This is the fixed outer gear of an 8:1 planetary stage in a robot joint; the sun drives and the planet carrier is the output.

**Mesh:** the sun has 12 teeth. Three planets with 36 teeth, module 0.7, 20° and no profile shift run on centres 17.1 mm from the axis. They are 15 mm wide.

**Seat:** a 68 mm bore in an aluminium body, with 14.2 mm between its shoulder and the next piece. Six steel dowels, 3 × 12 mm, stand equally spaced on a 69 mm circle, two thirds sunk in the body.

**Load:** 48 N m continuous and 149 N m peak, in both directions, in grease, from -20 to 50 °C ambient. The whole stage may have 10 arcmin of backlash. We cannot grind teeth. 1,500 a year.

For 8:1 with a 12-tooth sun, the ring needs 84 teeth. The planets' centres lie 0.3 mm outside the standard 16.8 mm, so the teeth are shifted by 0.46 to follow them.

The ring is cut from 42CrMo4 tube already at 30 HRC. It is not quenched after cutting, so the thin ring stays round and its broached teeth need no grinding. The outside is ground to 68.03 mm, a light press that only centres it, since warm aluminium loosens.

The torque goes into the dowels: 149 / (6 × 0.0345) = 720 N each at peak, about 60 MPa on the notch sides. The notches are 3.1 mm across, with play for retaining compound. The wall outside the tooth roots is 3.4 mm, and 2.35 mm behind a notch. A width of 14 mm leaves 0.2 mm free in the seat.

The part in CadQuery (millimetres):

```python
"""Ring gear."""

import math
import cadquery as cq

LEAD_IN = 0.5
MODULE, PRESSURE_ANGLE = 0.7, 20
RING_THINNING = 0.02
RING_TEETH = 84
RING_SHIFT = 0.46
RING_D = 68
RING_W = 14
RING_PRESS = 0.03
RING_DOWELS = 6
DOWEL_CIRCLE = 69
RING_NOTCH_D = 3.1


def polar(r, angle):
    return r * math.cos(math.radians(angle)), r * math.sin(math.radians(angle))


def tip_d(teeth, shift):
    return MODULE * (teeth + 2 + 2 * shift)


def gear_outline(teeth, shift, thinning, inner_d, outer_d):
    """Involute teeth between two diameters, the first on +x. The gaps of a ring gear are drawn as such teeth."""
    alpha = math.radians(PRESSURE_ANGLE)
    base_r = MODULE * teeth / 2 * math.cos(alpha)
    at_base = (math.pi / 2 + 2 * shift * math.tan(alpha) - thinning / MODULE) / teeth + math.tan(alpha) - alpha
    first, last = (math.sqrt((d / 2 / base_r) ** 2 - 1) for d in (inner_d, outer_d))
    rolls = [first + (last - first) * k / 4 for k in range(5)]
    flank = [(base_r * math.hypot(1, t), math.degrees(at_base - t + math.atan(t))) for t in rolls]
    step = 360 / teeth
    outline = cq.Workplane("XY").moveTo(*polar(inner_d / 2, -flank[0][1]))
    for k in range(teeth):
        mid = k * step
        rise = [polar(r, mid - half) for r, half in flank]
        fall = [polar(r, mid + half) for r, half in reversed(flank)]
        outline = (
            outline.spline(rise[1:], includeCurrent=True)
            .threePointArc(polar(outer_d / 2, mid), fall[0])
            .spline(fall[1:], includeCurrent=True)
            .threePointArc(polar(inner_d / 2, mid + step / 2), polar(inner_d / 2, mid + step - flank[0][1]))
        )
    return outline.close()


def ring_gaps():
    """What the broach takes from the ring gear."""
    return gear_outline(RING_TEETH, RING_SHIFT, -RING_THINNING, RING_BORE - MODULE / 4, RING_ROOT_D).extrude(RING_W)


RING_BORE, RING_ROOT_D = tip_d(RING_TEETH, RING_SHIFT) - 4 * MODULE, tip_d(RING_TEETH, RING_SHIFT) + MODULE / 2

d = RING_D + RING_PRESS
notches = (
    cq.Workplane("XY")
    .polarArray(DOWEL_CIRCLE / 2, 0, 360, RING_DOWELS)
    .circle(RING_NOTCH_D / 2)
    .extrude(RING_W)
)
result = (
    cq.Workplane("XY")
    .circle(d / 2)
    .circle(RING_BORE / 2)
    .extrude(RING_W)
    .faces("|Z")
    .edges()
    .chamfer(LEAD_IN)
    .cut(ring_gaps())
    .cut(notches)
)
```
